A welding cable runs through a robot's hollow wrist and bends at the wrist joint just behind it. This part keeps the cable off the steel. Distances count forward from the seat on the wrist's rear.

1. Steel guard tube, 36 mm bore, from 1 to 67 mm. It does not turn.
2. A torch holder that turns ±360° begins at 71 mm; the part must not touch it.
3. The seat has two M4 threads, 33 mm above and below the axis.
4. A round boss stands beside the seat, its surface 20 mm from the axis.
5. The cable is 17 mm thick and its end 24 mm; the end must pass through. The joint's axis lies 56 mm behind the seat and bends the cable up to 130° either way.
6. Warm, greasy, dusty.
7. 400 a year.

The cable rubs at the rear edge each time the joint bends, so that edge becomes a bell mouth of 10 mm radius. In front of it the part is a thin tube. Printing in PA12 powder makes both in one piece without a mould, which suits 400 a year, and tumbling smooths the surface for the cable.

The tube is 35.6 mm outside, an easy slide into the 36 mm bore, and 32 mm inside. That leaves 4 mm all round the cable's end. It stops at 70 mm, 1 mm short of the turning holder.

The mouth's flange is 10 mm thick, as deep as its radius. It is 80 mm high to reach the two screws but only 38 mm wide, so it passes the boss with 1 mm to spare. The M4 heads sit in counterbores 6 mm deep, 2 mm below its surface, where the cable can't catch on them.

CAD program (build123d, mm):

```python
"""J6 cable sleeve. Lines the wrist's guard tube. The wrist joint bends the torch cable over its bell mouth, and the cable's 24 mm end passes through.

z runs forward from the joint's axis, so the seat lies at z = 56; y points up.
"""

import math
from typing import NamedTuple
from build123d import *

def grid(us, vs):
    return [(u, v) for u in us for v in vs]


LEAD_IN = 0.5
PLAY = 0.04  # on the diameter of a spigot that locates
CLEAR = {3: 3.4, 4: 4.5, 5: 5.5, 6: 6.6, 8: 9, 10: 11}
COUNTERBORE = {3: 6.5, 4: 8, 5: 10, 6: 11, 8: 15, 10: 18}
FLANGE_X = 130
J6_TUBE_BORE = 36
PASSAGE, MOUTH_R, MOUTH_SEAT, MOUTH_SIZE, MOUTH_SPOTS = 32, 10, 56, (38, 80), grid((0,), (-33, 33))  # the torch cable's way through the wrist, and its bell mouth
TOOL_PILOT = 45
INSULATOR_D, INSULATOR, INSULATOR_PILOT = 70, 16, 3


def point(axis, at, u=0, v=0):
    """A place given by its coordinate on an axis and the other two in their order."""
    return {"X": (at, u, v), "Y": (u, at, v), "Z": (u, v, at)}[axis[-1]]


def way(side):
    return Vector(point(side, -1 if side[0] == "-" else 1))


def level(axis, at):
    return {"X": Plane.YZ.offset(at), "Y": Plane.XZ.offset(-at), "Z": Plane.XY.offset(at)}[axis[-1]]


def outline(corners):
    """A sketch through corners (u, v), or (u, v, radius) where they are round."""
    with BuildSketch(mode=Mode.PRIVATE) as sketch:
        Polygon(*[c[:2] for c in corners], align=None)
        for u, v, radius in (c for c in corners if len(c) > 2 and c[2]):
            fillet(sketch.vertices().sort_by_distance((u, v, 0))[0], radius)
    return sketch.sketch


def oblong(u0, u1, v0, v1, radius=0):
    return outline([(u0, v0, radius), (u1, v0, radius), (u1, v1, radius), (u0, v1, radius)])


def circles(d, spots=((0, 0),)):
    with BuildSketch(mode=Mode.PRIVATE) as sketch:
        with Locations(*spots):
            Circle(d / 2)
    return sketch.sketch


def pad(axis, start, end, sketch, mode=Mode.ADD):
    """Extrudes a sketch between two coordinates of an axis."""
    return extrude(sketch.moved(level(axis, start).location), abs(end - start), dir=point(axis, math.copysign(1, end - start)), mode=mode)


def turned(axis, profile, centre=(0, 0), mode=Mode.ADD):
    """Revolves a profile of (radius, coordinate) corners about a line along an axis."""
    out, along = Vector(point(axis, 0, 1, 0)), way(axis[-1])
    half = Plane(point(axis, 0, *centre), x_dir=out, z_dir=out.cross(along))
    return revolve(outline(profile).moved(half.location), Axis(half.origin, along), mode=mode)


def rod(axis, start, end, d, spots=((0, 0),), mode=Mode.ADD):
    return pad(axis, start, end, circles(d, spots), mode)


def hole(axis, start, end, d, spots=((0, 0),)):
    return rod(axis, start, end, d, spots, Mode.SUBTRACT)


class Round(NamedTuple):
    """The sizes of a turned piece about z: (diameter, z to which it runs) from `start` upward, outside and inside. Here it only tells where the turning torch holder begins."""
    start: float
    outside: list
    inside: list = ()
    chamfer: float = LEAD_IN


TORCH_BACK = FLANGE_X + INSULATOR
TORCH_INSULATOR = Round(FLANGE_X - INSULATOR_PILOT, [(TOOL_PILOT - PLAY, FLANGE_X), (INSULATOR_D, TORCH_BACK), (TOOL_PILOT - PLAY, TORCH_BACK + INSULATOR_PILOT)], [(PASSAGE + 2, TORCH_BACK + INSULATOR_PILOT)])


def centred(size, radius=0, centre=(0, 0)):
    return oblong(centre[0] - size[0] / 2, centre[0] + size[0] / 2, centre[1] - size[1] / 2, centre[1] + size[1] / 2, radius)


MOUTH_SCREW_SEAT = MOUTH_SEAT - 4

r, outside, lip, end, rim = PASSAGE / 2, J6_TUBE_BORE / 2 - 0.2, MOUTH_SEAT - MOUTH_R, TORCH_INSULATOR.start - 1, MOUTH_SIZE[1]
with BuildPart() as sleeve:
    turned("Z", [(r, lip, MOUTH_R), (rim, lip), (rim, MOUTH_SEAT), (outside, MOUTH_SEAT), (outside, end), (r, end, 0.8)])
    pad("Z", lip, end, centred(MOUTH_SIZE, 12), Mode.INTERSECT)
    hole("Z", lip, MOUTH_SEAT, CLEAR[4], MOUTH_SPOTS)
    hole("Z", lip, MOUTH_SCREW_SEAT, COUNTERBORE[4], MOUTH_SPOTS)

result = sleeve.part
```
